Job: close the controller bay under the drone's rear right motor pod, and carry the spray atomiser that hangs there.

Coordinates start at the rotor axis and arm axis, with x outward and z up. The pod's underside is at z -10.5 and its bay is 73 mm across. M3 threads lie on a 33.5 mm radius at 0° and ±110°. A 1.5 mm foam gasket goes between and should be squeezed to 1 mm. The controller's underside is at z -2, and its three solder lugs, at x 13 to 16 and y -5.5, 0 and 5.5, reach down to z -7.5. A capacitor housing, 17 x 39 mm, occupies x -44 to -27 and is bonded to the lid.

The atomiser weighs about 0.3 kg. Its 41 mm round bracket seats at z -16.5 with four 2.9 mm tapping screws on a 16.5 mm radius, at 0°, 90°, 180° and 270°. In its top is a tapered recess, 28.4 mm across at the mouth, 21.2 mm at the bottom and 5.8 mm deep, with a 2 mm drain hole in the middle.

A 6 mm hose and a 3 mm lead, 6.4 mm apart, leave at 45° between x and y, 28.5 mm out, sloping down at 45°. Condensation must get out and spray must stay out. One per aircraft, 100 a year.

Because the atomiser hangs from it, the lid has a 3 mm floor and four 6.5 mm posts for the bracket's screws. The posts stop at z -10, 2.5 mm below the controller's solder lugs, so they must not grow taller. A tapered boss, 28 mm across at its root, drops into the hollow bracket and centres it.

The hose and lead leave through a sloping spout, 16 x 10 mm inside with 1.5 mm walls, which a rubber bung can seal. An angled spout, posts and a notch for the capacitor housing would make an awkward mould for 100 pieces a year. Sintered nylon takes them all in one piece.

The rim is 77 mm across and 2.5 mm thick. Round each of the three fixing screws a stop stands 1 mm proud and meets the pod, so the gasket is squeezed to 1 mm and no further. Screw heads sink 3 mm into the underside. A 2 mm hole at the lowest point of the boss lets condensation drip out. The spout reaches below the floor and needs a drain of its own: without one, about 0.8 ml of water can stand on a 3 mm bung in its mouth. A 2 mm hole goes through its lower wall, centred 4 mm from the mouth, just above the bung. The bung sits flush with the mouth, so that it leaves the hole open.

The model, in CadQuery:

```python
"""Right pod lid."""

import math
import cadquery as cq

CLEAR = {2: 2.4, 2.5: 2.9, 3: 3.4, 4: 4.5, 5: 5.5}
TAPPING_PILOT = 2.3
SEALANT = 0.1
POD_H = 21
POD_TOP = POD_H / 2
LID_D, LID_H, LID_BOSS_D, LID_BOSS_H, LID_SCREW_R, LID_SCREW_ANGLES = 77, 6, 28, 5.5, 33.5, [0, 110, -110]
LID_Z = -POD_H / 2 - LID_H
HOSE_EXIT_R, HOSE_EXIT_ANGLE, REAR_LID_WALL = 28.5, 45, 3
SPOUT = (16, 10)
SPOUT_L = 8
SPOUT_WALL = 1.5
SPOUT_SLOPE = 45
SPOUT_ASIDE = 2
SPOUT_DRAIN = 4  # from the mouth, just above a 3 mm bung
POD_GASKET_SET = 1
POD_STOP_D = 5.6
WEEP_D = 2
COVER_FROM = -44
COVER_TO = -27
COVER_W = 39
BRACKET_SCREW_R = 16.5


def sin(degrees):
    return math.sin(math.radians(degrees))


def cos(degrees):
    return math.cos(math.radians(degrees))


def polar(radius, degrees):
    return radius * cos(degrees), radius * sin(degrees)


def cylinders(d, points, start, end):
    """Upright cylinders at the points, from one height to another."""
    return cq.Workplane("XY", origin=(0, 0, start)).pushPoints(points).circle(d / 2).extrude(end - start)


def turned(profile):
    """The profile of (radius, height) revolved about the z axis."""
    return cq.Workplane("XZ").polyline(profile).close().revolve(360, (0, 0, 0), (0, 1, 0))


LID_SCREWS = [polar(LID_SCREW_R, angle) for angle in LID_SCREW_ANGLES]
BRACKET_SCREWS = [polar(BRACKET_SCREW_R, 90 * k) for k in range(4)]
LID_TOP, SPOUT_Z = -POD_TOP - POD_GASKET_SET, LID_Z + REAR_LID_WALL / 2

# Where hose and lead leave a rear pod: origin on the hose, z along it, x toward the lead.
spout = cq.Plane(
    origin=(*polar(HOSE_EXIT_R, HOSE_EXIT_ANGLE), SPOUT_Z),
    xDir=(sin(HOSE_EXIT_ANGLE), -cos(HOSE_EXIT_ANGLE), 0),
    normal=(*polar(cos(SPOUT_SLOPE), HOSE_EXIT_ANGLE), -sin(SPOUT_SLOPE)),
)


def spout_body(grow):
    section = cq.Sketch().rect(SPOUT[0] + 2 * grow, SPOUT[1] + 2 * grow).vertices().fillet(3.5 + grow)
    return cq.Workplane(spout).center(SPOUT_ASIDE, 0).placeSketch(section).extrude(SPOUT_L, both=True)


rim, top, floor, bottom = LID_D / 2, LID_TOP, REAR_LID_WALL, LID_Z - LID_BOSS_H

# Lid shell with the spout under its floor
above_floor = cq.Workplane("XY", origin=(0, 0, LID_Z + floor)).rect(4 * LID_D, 4 * LID_D).extrude(LID_D)
lid = turned([(0, bottom), (LID_BOSS_D / 2 - 3.5, bottom), (LID_BOSS_D / 2, LID_Z), (rim - 1, LID_Z),
              (rim, LID_Z + 1), (rim, top), (0, top)])
inside = turned([(0, bottom + floor), (LID_BOSS_D / 2 - 4.5, bottom + floor), (LID_BOSS_D / 2 - 1, LID_Z + floor),
                 (rim - 2.5, LID_Z + floor), (rim - 2.5, top), (0, top)])
part = spout_body(SPOUT_WALL).cut(above_floor).union(lid).cut(inside)

# Lid screws
part = (
    part.union(cylinders(9, LID_SCREWS, LID_Z + 1, top))
    .union(cylinders(POD_STOP_D, LID_SCREWS, top, -POD_TOP))
    .cut(cylinders(CLEAR[3], LID_SCREWS, LID_Z, -POD_TOP))
    .cut(cylinders(6.2, LID_SCREWS, LID_Z, LID_Z + 3))
)

# Cover notch and weep hole
cover = (
    cq.Workplane("XY", origin=(COVER_FROM, 0, LID_Z))
    .box(COVER_TO + SEALANT - COVER_FROM, COVER_W + 2 * SEALANT, top - LID_Z, centered=(False, True, False))
    .edges("|Z")
    .fillet(3.5 + SEALANT)
)
part = part.cut(cover).cut(cylinders(WEEP_D, [(0, 0)], bottom, top))

# Bracket screws
part = (
    part.union(cylinders(6.5, BRACKET_SCREWS, LID_Z, 0.5 - POD_TOP))
    .cut(cylinders(TAPPING_PILOT, BRACKET_SCREWS, LID_Z, 0.5 - POD_TOP))
)

# Spout bore and its drain
drain = cq.Plane(
    origin=spout.toWorldCoords((SPOUT_ASIDE, 0, SPOUT_L - SPOUT_DRAIN)),
    xDir=spout.xDir,
    normal=spout.yDir,  # points at the lower wall
)
part = part.cut(spout_body(0)).cut(cq.Workplane(drain).circle(WEEP_D / 2).extrude(SPOUT[1]))

result = part
```
